A focus drive needs its pinion: 50,000 a year, turned by children's fingers. All sizes are from its own axis.

The rack has module 0.6 teeth at 20 degrees and is 5 mm wide. Its reference line runs 3.24 mm from the axis. The stroke is 19.5 mm and should take about one turn. The two bearing walls of the plastic guide run from 5.5 to 9 mm either side of the middle; one is bored 7.8 mm and the other 4.8 mm, and assembly is from the wider side.

A knob goes on each end, starting 9.2 mm from the middle, with room for 7.8 mm of shaft. Either knob alone may put in 0.34 Nm. A lug on the rack, 9 mm wide, has its top 4.8 mm below the axis at rest; it must be stopped after rising 1 mm.

Ten teeth of module 0.6 give a 3 mm pitch radius and 18.8 mm a turn, so the stroke takes just over one. Ten plain teeth would be undercut at the root. The rack's line at 3.24 mm allows a profile shift of 0.24 mm, which thickens them.

At 0.34 Nm the teeth carry 340 / 3 = 113 N, or about 113 / (5 x 0.6 x 0.31) = 122 MPa. That rules out plain plastic. Die-cast zinc takes it and forms teeth, journal and shaft in one shot, with no joint to slip. The roots are round, and the flanks leave backlash for casting tolerance.

The journal is 7.6 mm across, larger than the 7.4 mm over the teeth, so the whole piece passes through the wide bearing. Its 3.8 mm radius also meets the lug after 1 mm of rise. The rest of the shaft is 4.6 mm. Both ends have two flats, 3.4 mm apart, so that a knob is driven by shape and not by glue alone.

The model, in FreeCAD:

```python
"""Pinion. Teeth, journals and shaft in one piece."""

import FreeCAD as App
import Part
from FreeCAD import Vector
from math import acos, cos, degrees, radians, sin, tan

WALL = 2
PLAY = 0.2
DRAFT = 0.6
GUIDE_W = 18
SLOT_W = 5.4
MODULE, TEETH, SHIFT, BACKLASH, TIP_R = 0.6, 10, 0.4, 0.1, 3.7
JOURNAL_D, SHAFT_D, SHAFT_FLATS = 7.6, 4.6, 3.4
PITCH_R = MODULE * TEETH / 2
ROOT_X = PITCH_R + (SHIFT + 1.25) * MODULE
RACK_W = SLOT_W - 2 * PLAY
KNOB_H = 9.8


def slope(length, angle=DRAFT):
    return length * tan(radians(angle))


def polar(r, angle, z):
    return Vector(r * cos(radians(angle)), r * sin(radians(angle)), z)


def spline(points):
    curve = Part.BSplineCurve()
    curve.interpolate(points)
    return curve.toShape()


def pinion_section(z, inset):
    """Involute teeth with round roots, thinner by inset all round."""
    base_r, root_r, tip_r = PITCH_R * cos(radians(20)), ROOT_X - 2.5 * MODULE - inset, TIP_R - inset
    involute = lambda r: degrees(tan(acos(base_r / r)) - acos(base_r / r))
    half = 90 / TEETH + degrees(slope(SHIFT * MODULE, 20) / PITCH_R - inset / base_r) + involute(PITCH_R)
    curve = [(r, half - involute(r)) for r in (base_r, PITCH_R, (PITCH_R + tip_r) / 2, tip_r)]
    edges = []
    for k in range(TEETH):
        turn = 360 * k / TEETH
        left, right = ([polar(r, turn + way * angle, z) for r, angle in curve] for way in (1, -1))
        root = polar(root_r, turn + 180 / TEETH, z)
        following = polar(base_r, turn + 360 / TEETH - half, z)
        edges += [
            spline(right),
            Part.Arc(right[-1], polar(tip_r, turn, z), left[-1]).toShape(),
            spline(left[::-1]),
            Part.Arc(left[0], root, following).toShape(),
        ]
    return Part.Wire(edges)


def knob_seat():
    """An end of the pinion's shaft, with two flats that carry the knob's torque."""
    bottom, top = SHAFT_FLATS / 2, SHAFT_FLATS / 2 - slope(KNOB_H)
    profile = Part.makePolygon([
        Vector(-bottom, -SHAFT_D, 0),
        Vector(bottom, -SHAFT_D, 0),
        Vector(top, -SHAFT_D, KNOB_H),
        Vector(-top, -SHAFT_D, KNOB_H),
        Vector(-bottom, -SHAFT_D, 0),
    ])
    flats = Part.Face(profile).extrude(Vector(0, 2 * SHAFT_D, 0))
    height = KNOB_H - WALL
    return Part.makeCone(SHAFT_D / 2, SHAFT_D / 2 - slope(height), height).common(flats)


face, end = SLOT_W / 2, GUIDE_W / 2 + PLAY
teeth = Part.makeLoft(
    [pinion_section(z, BACKLASH / 4 + slope(face - z)) for z in (face, -RACK_W / 2)], True, True
)
journal = Part.makeCone(JOURNAL_D / 2, JOURNAL_D / 2 - slope(end - face), end - face, Vector(0, 0, face))
shaft = Part.makeCone(SHAFT_D / 2, SHAFT_D / 2 + slope(end), end, Vector(0, 0, -end))
seat = knob_seat().translated(Vector(0, 0, end))

result = teeth.multiFuse([
    journal,
    shaft,
    seat,
    seat.rotated(Vector(0, 0, 0), Vector(1, 0, 0), 180),
]).removeSplitter()
Part.show(result)
```
